- This plate is half of a snap joint between two wooden slats of a folding ruler. It locks at 0° and 180°.
- Datum: pivot axis and the plate's flat sliding face.
- Partner plate: trough with a 31.3 × 10.3 mm mouth, 0.5 mm deep, 45° walls, 1.5 mm corners. Seated, the flat faces stay 0.1 mm apart. Slots 17.3 mm either side of the pivot are 1.6 mm wide lengthwise.
- Slat: face 0.1 mm behind the datum; seat 0.35 mm deep, 41.5 mm long; neck 15.4 mm wide, narrowing 14° a side with depth; pocket 32 × 10.6 mm. Four 2 mm holes, 2 mm deep, at ±20.8 mm along and ±4.5 mm across.
- Rivet shank: 3.1 mm.
- A leaf spring, 31 × 9.4 mm, presses on the back 13.6 mm either side of the pivot: 62 N seated, 90 N lifted.
- Must hold about 1.1 Nm of turning and 100 N endwise.
- 4.5 million a year.

The plate is 0.45 mm cold-rolled HC420LA strip with a brass finish, made in a progressive die, so every form comes from one thickness.

The ridge is 31.5 × 10.5 mm at its foot, 0.2 mm more than the trough's mouth each way, and 0.5 mm high. It wedges on its 45° flanks with the flat faces 0.1 mm apart. Its 2 mm corners clear the trough's, so the straight sides bear, out to 13.75 mm from the pivot. At 0.12 friction it starts to climb at 62 N × 13.75 mm × 1.27 = 1.08 Nm. The spring sits in the hollow behind.

Endwise, the flanks hold 79 N. Two half-sheared lugs, 1.5 mm across and 0.27 mm high, take the rest after 0.05 mm of slide. They leave the slots after 0.17 mm of lift.

The flanges are crimped 19° past square, 5° more than the neck's bevel, so they bite. Two points at each end, 2.5 mm wide, turn down into the 2 mm holes and cut into their walls, which stops the plate sliding.

The part in OpenSCAD (millimetres):

```openscad
// Ridge plate.

$fn = 96;

GAP = 0.3;                                   // between slats: only the plates rub
NECK_W = 15.4;                               // dovetail at a joint, widest at the joint face
BEVEL = 14;
SHEET = 0.45;
BEND_R = 0.7;
PLATE_L = 38;
FLANGE = 3.2;                                // unrolled, with its bend
FLANGE_R = 1.4;
CRIMP = 90 + BEVEL + 5;                      // the flanges are closed into the wood
PIVOT_HOLE = 3.2;
DETENT_H = 0.5;                              // ridge and trough, with flanks of 45 degrees
RIDGE_L = 31.5;                              // at its foot
RIDGE_W = 10.5;
RIDGE_R = 2;
WEDGE = 0.1;                                 // seated on sides and ends, the plates stay this far apart for wear
LOCK_R = 17.3;                               // length lock, for end loads over 80 N; clear at half the lift
LUG_D = 1.5;
LUG_H = 0.27;
ANCHOR_Y = 4.5;                              // two at each end, which clasp the wood between them
ANCHOR_W = 2.5;
ANCHOR_L = 1;                                // the point, beyond its bend
ANCHOR_R = 0.25;
ANCHOR_BEND = radians(90) * (BEND_R + SHEET / 2);
SEAT_DEPTH = SHEET - (GAP - WEDGE) / 2;
PLATE_FLAT = NECK_W / 2 - SEAT_DEPTH * tan(BEVEL) - BEND_R * tan(45 + BEVEL / 2);  // axis to bend
EPS = 0.01;                                  // overlap of joined parts and cutters

angle = CRIMP;
punched = true;

function radians(degrees) = degrees * PI / 180;

function flange_leg(angle) = FLANGE - radians(angle) * (BEND_R + SHEET / 2);

// A point on a bend that begins at x = start and turns upward.
function bend_point(start, radius, angle) =
    [start + radius * sin(angle), BEND_R + SHEET - radius * cos(angle)];

function bend_arc(start, radius, from, to) =
    let (n = ceil($fn * abs(to - from) / 360))
    [for (i = [0:n]) bend_point(start, radius, from + (to - from) * i / n)];

// Section of a sheet that is flat from x = -EPS to x = start, then bent upward.
module bent_sheet(start, angle) {
    polygon(concat(
        [[-EPS, 0]],
        bend_arc(start, BEND_R + SHEET, 0, angle),
        bend_arc(start, BEND_R, angle, 0),
        [[-EPS, SHEET]]
    ));
}

module anchor_point() {
    linear_extrude(SHEET)
        hull() {
            translate([-EPS, -ANCHOR_W / 2])
                square([EPS, ANCHOR_W]);
            translate([ANCHOR_L - ANCHOR_R / sin(atan2(ANCHOR_W / 2, ANCHOR_L)), 0])
                circle(r = ANCHOR_R);
        }
}

// A pointed tab on the plate's end at x = 0: flat as stamped, turned into the wood once the plate is in place.
module anchor(punched) {
    if (punched) {
        rotate([90, 0, 0])
            linear_extrude(ANCHOR_W, center = true)
                bent_sheet(0, 90);
        translate([BEND_R + SHEET, 0, BEND_R + SHEET])
            rotate([0, -90, 0])
                anchor_point();
    } else {
        translate([-EPS, -ANCHOR_W / 2, 0])
            cube([ANCHOR_BEND + EPS, ANCHOR_W, SHEET]);
        translate([ANCHOR_BEND, 0, 0])
            anchor_point();
    }
}

// The straight part of a flange, beyond its bend, with rounded corners.
module flange(leg) {
    rotate([-90, 0, 0])
        linear_extrude(SHEET)
            intersection() {
                translate([-EPS, -PLATE_L / 2])
                    square([leg + EPS, PLATE_L]);
                // reaches back past the bend, as the corners take nearly the whole leg
                translate([leg - 2 * FLANGE, -PLATE_L / 2])
                    offset(r = FLANGE_R)
                        offset(delta = -FLANGE_R)
                            square([2 * FLANGE, PLATE_L]);
            }
}

// What both plates share: sliding face at z = 0, flanges and anchors toward +z.
module channel(angle, punched) {
    for (side = [0, 1])
        mirror([0, side, 0])
            rotate([90, 0, 90]) {
                linear_extrude(PLATE_L, center = true)
                    bent_sheet(PLATE_FLAT, angle);
                translate(bend_point(PLATE_FLAT, BEND_R + SHEET, angle))
                    rotate(angle)
                        flange(flange_leg(angle));
            }
    for (end = [0, 180], y = [ANCHOR_Y, -ANCHOR_Y])
        rotate(end)
            translate([PLATE_L / 2, y, 0])
                anchor(punched);
}

module ridge() {
    hull()
        for (x = [-1, 1], y = [-1, 1])
            translate([x * (RIDGE_L / 2 - RIDGE_R), y * (RIDGE_W / 2 - RIDGE_R), 0]) {
                translate([0, 0, -DETENT_H])
                    cylinder(h = DETENT_H, r1 = RIDGE_R - DETENT_H, r2 = RIDGE_R);
                cylinder(h = EPS, r = RIDGE_R);
            }
}

// half-sheared lugs
module lugs() {
    for (x = [LOCK_R, -LOCK_R])
        translate([x, 0, -LUG_H])
            cylinder(h = LUG_H + EPS, d = LUG_D);
}

module plate() {
    difference() {
        union() {
            channel(angle, punched);
            ridge();
            lugs();
        }
        translate([0, 0, SHEET]) {
            ridge();
            lugs();
        }
        translate([0, 0, -DETENT_H - EPS])
            cylinder(h = DETENT_H + SHEET + 2 * EPS, d = PIVOT_HOLE);
    }
}

plate();
```
